- Leads dirt from a robot dock's suction port up to its bag.
- Datum: floor under the dock's centre; x right, y to the rear, z up.
- Foot: dock floor at z 5.5, between ribs at x ±17.2.
- Front: a flat cover lies at y -70, with the port through it, 26.4 wide, z 11.6 to 37.2. Its locating rib is 29.9 wide outside and 1.5 deep.
- On the way up: a hole in the chamber floor at z 124, x ±17.2, y -72.2 to -37.8, with a foam seal below it.
- Top: an elbow with a 30 wide passage sits at z 224.1, on foam 3 thick. It can be taken off.
- Whatever passes the port must pass here, and a rod must clear a jam.
- Suction up to 20 kPa; hair, grit, pet food.
- 60,000 a year.

A one-piece tube would need a core over 210 mm long, and even 0.6 degrees of draft would narrow the passage by 4.5 mm on the way. The front cover allows a channel that is open on that side instead. The core then pulls out over only 30 mm, the passage stays even, and the flat cover is welded on.

The inside is 30 × 30 mm, 9 cm² against the port's 6.8 cm², so what comes through the port has room. It runs straight and is open at the top. With the elbow off, a rod reaches the bottom.

Walls of 2 mm are enough: 20 kPa over a 30 mm width gives 0.75 × 0.02 × 30² / 2² = 3.4 MPa. ABS welds well to a cover of the same plastic. The outside is 34 mm wide and drops between the ribs with 0.2 mm to spare. The top ends at z 222 at the front and squeezes the elbow's foam there to 2.1 mm, by 30%. The draft lowers it by 0.3 mm toward the rear, where the foam is squeezed to 2.4 mm, by 19%.

CAD program (OpenSCAD, mm):

```openscad
// Riser. The channel that leads the dirt up to the bag. It is open at the top, so that a rod clears it.

$fn = 96;

WALL = 2;
DEEP_DRAFT = 0.6;
DOCK_WALL = 2.5;
DOCK_FOOT = 3;
RISER_X = 17;
RISER_Y0 = -70;
RISER_Y1 = -38;
RISER_TOP = 222;
RISER_R = 6;
BASE_FLOOR = DOCK_FOOT + DOCK_WALL;
eps = 0.01;

// The channel's outline at z0, narrowing by the draft down to z1.
// Its lower corners are round, its upper ones square; "over" extends it past z0.
module riser_section(inset, top, z0, z1, over = 0) {
    r = RISER_R - inset;
    r_low = r - (z0 - z1) * tan(DEEP_DRAFT);
    r_high = r + over * tan(DEEP_DRAFT);
    h = z0 - z1 + over;

    hull()
        for (x = [-RISER_X + RISER_R, RISER_X - RISER_R]) {
            translate([x, BASE_FLOOR + RISER_R, z1])
                cylinder(h = h, r1 = r_low, r2 = r_high);
            translate([x, top - r, z1])
                rotate(45)
                    cylinder(h = h, r1 = r_low * sqrt(2), r2 = r_high * sqrt(2), $fn = 4);
        }
}

// sketches in x and z; its offsets run toward -y, the dock's front
rotate([90, 0, 0])
    difference() {
        riser_section(0, RISER_TOP, -RISER_Y0, -RISER_Y1);
        riser_section(WALL, RISER_TOP + 5, -RISER_Y0, -RISER_Y1 + WALL, eps);
    }
```
